Natural gas at 20 mbar, enough for 7.5 kW, has to travel from a hob's inlet to its four taps. With x to the right and y to the back from the hob's centre, the taps sit at y = -200 and x = 34.5, 92, 149.5 and 207, each with a half-round saddle for a 16 mm pipe, a 20 mm wide clamp and a 5 mm hollow dowel that enters from above; the inlet union faces left at (180, 195). Four 20 mm wide brackets hold the pipe at (0, -200), (250, ±150) and (206, 195), its axis 11 mm above the casing's floor, and the casing's right wall is at x = 277. It must hold 150 mbar in the leak test; 50,000 a year.

The saddles set the outside at 16 mm, and a 1.5 mm wall leaves a 13 mm bore. At 7.5 kW, about 0.2 litres a second, the gas moves at only 1.5 m/s, so all taps see the same pressure.

The tube is S235 steel, as the brackets are welded on and the ends brazed. It is zinc-plated after that.

It runs from x = -25 along the taps, turns back at x = 250, and turns left at y = 195 to end at the union. Both bends have a 32 mm radius, two diameters, which a tube bender makes without trouble. The first starts at x = 218, just past the last tap's clamp, and every bracket also lands on a straight.

Four holes of 5.4 mm, drilled through the upper wall only, take the dowels with 0.2 mm all round.

The model, in CadQuery:

```python
"""Gas rail. x and y run from the hob's centre; z = 0 on the pipe's axis, 11 mm above the casing's floor."""

import cadquery as cq

KNOB_X, KNOB_Y, KNOB_PITCH = 34.5, -200, 57.5
TAP_XS = [KNOB_X + i * KNOB_PITCH for i in range(4)]
RAIL_D, RAIL_WALL, RAIL_R, RAIL_HOLE = 16, 1.5, 32, 5.4
RAIL_START, RAIL_SIDE, RAIL_REAR, RAIL_END = -25, 250, 195, 180

path = (
    cq.Workplane("XY")
    .moveTo(RAIL_START, KNOB_Y)
    .lineTo(RAIL_SIDE - RAIL_R, KNOB_Y)
    .tangentArcPoint((RAIL_SIDE, KNOB_Y + RAIL_R), relative=False)
    .lineTo(RAIL_SIDE, RAIL_REAR - RAIL_R)
    .tangentArcPoint((RAIL_SIDE - RAIL_R, RAIL_REAR), relative=False)
    .lineTo(RAIL_END, RAIL_REAR)
)

rail = (
    cq.Workplane("YZ", origin=(RAIL_START, KNOB_Y, 0))
    .circle(RAIL_D / 2)
    .circle(RAIL_D / 2 - RAIL_WALL)
    .sweep(path)
)

taps = (
    cq.Workplane("XY")
    .pushPoints([(x, KNOB_Y) for x in TAP_XS])
    .circle(RAIL_HOLE / 2)
    .extrude(RAIL_D)
)

result = rail.cut(taps)
```
